Our 3.7 kg laboratory balance stands on a fixed peg at the rear and two screw feet in front. I need the wheel by which a user turns one of these feet.

It drives an upright M6 x 16 hexagon bolt, whose head is 10 mm across flats and 4 mm high. With the balance level, and measured from the table, the head lies between 2.3 and 6.3 mm, with the thread above it. A rubber pad, 12 mm across, fills the lowest 0.8 mm. The base's underside is at 5.5 mm, with a recess 18 mm across round the bolt that reaches 9.3 mm. The foot must still screw in by 1.5 mm from there.

The housing's side is 15.5 mm outside the bolt's axis, and fingers come from that side. Nothing may pass 43 mm. A foot carries up to 30 N and takes up to 0.2 N m to turn. It is wiped damp. We need 6,000 a year.

Fingers must reach the wheel past the housing, and it has to stay on its bolt. ABS is moulded round the bolt's head, so the hexagon carries the torque and no joint can work loose. At 6,000 a year a mould pays.

The wheel is 44 mm across and stands 6.5 mm out of the housing's side. The highest torque then takes 200 / 22 = 9 N at the rim. Six rounded hollows, 2.5 mm deep, keep the finger from slipping, and the upper edge is rounded by 1.8 mm.

The disc is 3.2 mm thick and ends 4 mm above the table, which leaves the 1.5 mm for screwing in. A hub 16 mm across rises into the base's recess to 7.8 mm, again 1.5 mm short of its roof. It closes over the head with 1.5 mm of plastic. Another 1.5 mm lies under the head and passes the load to the pad: 30 N on 87 mm² is 0.35 MPa.

CAD program (FreeCAD, mm):

```python
"""Foot wheel."""

import math
import FreeCAD as App
import Part
from FreeCAD import Vector

DRAFT = 1
WHEEL_D, WHEEL_Z = 44, (0.8, 4)
HUB_D = 16
HUB_Z = 7.8


def boss(x, y, z0, z1, d, draft=DRAFT):
    """A round boss, d across at z1, that widens toward its root at z0."""
    high = abs(z1 - z0)
    return Part.makeCone(d / 2 + high * math.tan(math.radians(draft)), d / 2, high, Vector(x, y, z0), Vector(0, 0, z1 - z0))


def make_foot_bolt():
    corner = 5 / math.cos(math.radians(30))
    points = [
        Vector(corner * math.cos(math.radians(60 * i)), corner * math.sin(math.radians(60 * i)), 0)
        for i in range(7)
    ]
    head = Part.Face(Part.makePolygon(points)).extrude(Vector(0, 0, 4))
    return head.fuse(Part.makeCylinder(3, 16, Vector(0, 0, -16))).removeSplitter()


def polar(r, angle):
    """A point on the underside of the wheel."""
    a = math.radians(angle)
    return Vector(r * math.cos(a), r * math.sin(a), WHEEL_Z[0])


def round_corner(center, start, end, r):
    """The arc of radius r about center, the short way from start to end."""
    middle = center + (start + end - center * 2).normalize() * r
    return Part.Arc(start, middle, end).toShape()


def make_lobes():
    """The wheel's outline: six round notches, with their corners rounded."""
    rim, notch_r, corner_r = WHEEL_D / 2, 5, 5
    notch_at = rim + 2.5
    corner_at = rim - corner_r
    # angle at the wheel's centre between a notch and its rounded corners
    turn = math.degrees(math.acos(
        (corner_at**2 + notch_at**2 - (notch_r + corner_r)**2) / (2 * corner_at * notch_at)
    ))
    edges = []
    for i in range(6):
        a = 30 + 60 * i
        notch = polar(notch_at, a)
        c1, c2 = polar(corner_at, a - turn), polar(corner_at, a + turn)
        p1, p4 = polar(rim, a - turn), polar(rim, a + turn)
        p2 = notch + (c1 - notch) * (notch_r / (notch_r + corner_r))
        p3 = notch + (c2 - notch) * (notch_r / (notch_r + corner_r))
        edges += [
            round_corner(c1, p1, p2, corner_r),
            Part.Arc(p2, polar(notch_at - notch_r, a), p3).toShape(),
            round_corner(c2, p3, p4, corner_r),
            Part.Arc(p4, polar(rim, a + 30), polar(rim, a + 60 - turn)).toShape(),
        ]
    return Part.Face(Part.Wire(edges))


FOOT_BOLT = App.Placement(Vector(0, 0, HUB_Z - 1.5), App.Rotation(Vector(1, 0, 0), 180))  # the hub closes over the head

wheel = make_lobes().extrude(Vector(0, 0, WHEEL_Z[1] - WHEEL_Z[0]))
top_edges = [e for e in wheel.Edges if e.CenterOfMass.z > WHEEL_Z[1] - 0.01]
wheel = wheel.makeFillet(1.8, top_edges)
wheel = wheel.fuse(boss(0, 0, WHEEL_Z[1], HUB_Z, HUB_D - 0.3, 2)).removeSplitter()
wheel = wheel.cut(make_foot_bolt().transformed(FOOT_BOLT.toMatrix()))

result = wheel
Part.show(result)
```
